Two of these upright plates form the outer walls of a walking toy's body; 10,000 are needed a year. Take the middle of the base edge as datum, y along the walk and z up. A floor plate below has slots of 2.8 x 12.2 mm, 2.5 mm deep, at y ±33, and 2 mm wood screws that rise 7.6 mm from it at y ±20. A deck lies on the rear slope, which falls at 60° from (0, 95.3), with one such slot centred 47.5 mm down it. Axles of 2 mm cross at (±37.5, 12). They run in a separate bar behind the plate, which needs wax from outside and is located by 2 mm screws at (±33, 19). A turning hub, 7.5 mm across, passes at (0, 56) and must not touch. The bar passes on up to 3.8 N per axle. A child assembles it indoors, and should not be able to fit it back to front.

I make the plate symmetrical, so there is no wrong way round. It is an equilateral triangle of side 110 mm with 3 mm corners, and both slopes carry a deck tab although only the rear one is used. Laser-cut plywood of 2.5 mm fits the slots and needs no tool for the outline.

The tabs are 12 mm wide with 0.5 mm lead-ins, and as long as the ply is thick. Beside them, slits 1.3 mm wide and 8.2 mm deep take the floor screws: a 2 mm thread bites 0.35 mm into each flank, and the point stays clear of the root.

The axles pass through notches 2.8 mm wide that run out square to the slopes. They clear the 2 mm rods by 0.4 mm all round and let wax reach the bearings behind. The bar's screws pass 2.1 mm holes, close enough to place it. The hub gets a window of 8.5 mm, 0.5 mm clear all round.

The part in OpenSCAD (millimetres):

```openscad
// Side plate, drawn lying flat from the middle of its base edge: x here is the brief's y along the walk, y is its height z, and z runs through the ply.

$fn = 96;
eps = 0.01;

SIDES = [-1, 1];
PLY = 2.5;
TAB = 12;
TAB_LEAD = 0.5;
NOTCH_WIDTH = 1.3;          // a notch in a plate's edge, whose flanks take a screw's thread
NOTCH_DEPTH = 8.2;
TRIANGLE = 110;
SLOPE = 60;
TIP_RADIUS = 3;
APEX = TRIANGLE * sin(SLOPE);
AXLE_PITCH = 75;
AXLE_HEIGHT = 12;
SHAFT_HEIGHT = 56;
SHAFT = [0, SHAFT_HEIGHT];
SIDE_TAB_Y = 33;
SIDE_TAB_AT = 47.5;
AXLE_NOTCH = 10;
AXLE_NOTCH_WIDTH = 2.8;
SHAFT_WINDOW = 8.5;         // clears the drive crank's hub
SOLE_SCREW_Y = 20;
KEEPER_SCREW_Y = 33;
KEEPER_SCREW_Z = 19;
KEEPER_SCREW_HOLE = 2.1;    // close on the screws, which so place the keeper

// A place on a slanted edge of the triangle: x runs along the edge, y out of it.
module on_slope(at, side = 1) {
    translate([0, APEX])
        rotate(-side * SLOPE)
            translate([side * at, 0])
                children();
}

module triangle() {
    offset(r = TIP_RADIUS)
        offset(delta = -TIP_RADIUS)
            polygon([[-TRIANGLE / 2, 0], [TRIANGLE / 2, 0], [0, APEX]]);
}

// A tab that stands on the x axis, with a lead-in at both corners.
module tab() {
    polygon([
        [-TAB / 2, -eps],
        [TAB / 2, -eps],
        [TAB / 2, PLY - TAB_LEAD],
        [TAB / 2 - TAB_LEAD, PLY],
        [-TAB / 2 + TAB_LEAD, PLY],
        [-TAB / 2, PLY - TAB_LEAD]
    ]);
}

module axle_notch() {
    hull()
        for (x = [0, AXLE_NOTCH])
            translate([x, 0])
                circle(d = AXLE_NOTCH_WIDTH);
}

linear_extrude(PLY)
    difference() {
        union() {
            triangle();
            // Tabs for sole and deck; both slopes have one, so the plate fits either way round
            for (side = SIDES) {
                translate([side * SIDE_TAB_Y, 0])
                    rotate(180)
                        tab();
                on_slope(SIDE_TAB_AT, side)
                    tab();
            }
        }
        for (side = SIDES) {
            translate([side * SOLE_SCREW_Y, 0])
                square([NOTCH_WIDTH, 2 * NOTCH_DEPTH], center = true);
            // Notches square to the slopes, which clear the axles and let wax in to their bearings
            translate([side * AXLE_PITCH / 2, AXLE_HEIGHT])
                rotate(90 - side * SLOPE)
                    axle_notch();
        }
        translate(SHAFT)
            circle(d = SHAFT_WINDOW);
        for (side = SIDES)
            translate([side * KEEPER_SCREW_Y, KEEPER_SCREW_Z])
                circle(d = KEEPER_SCREW_HOLE);
    }
```
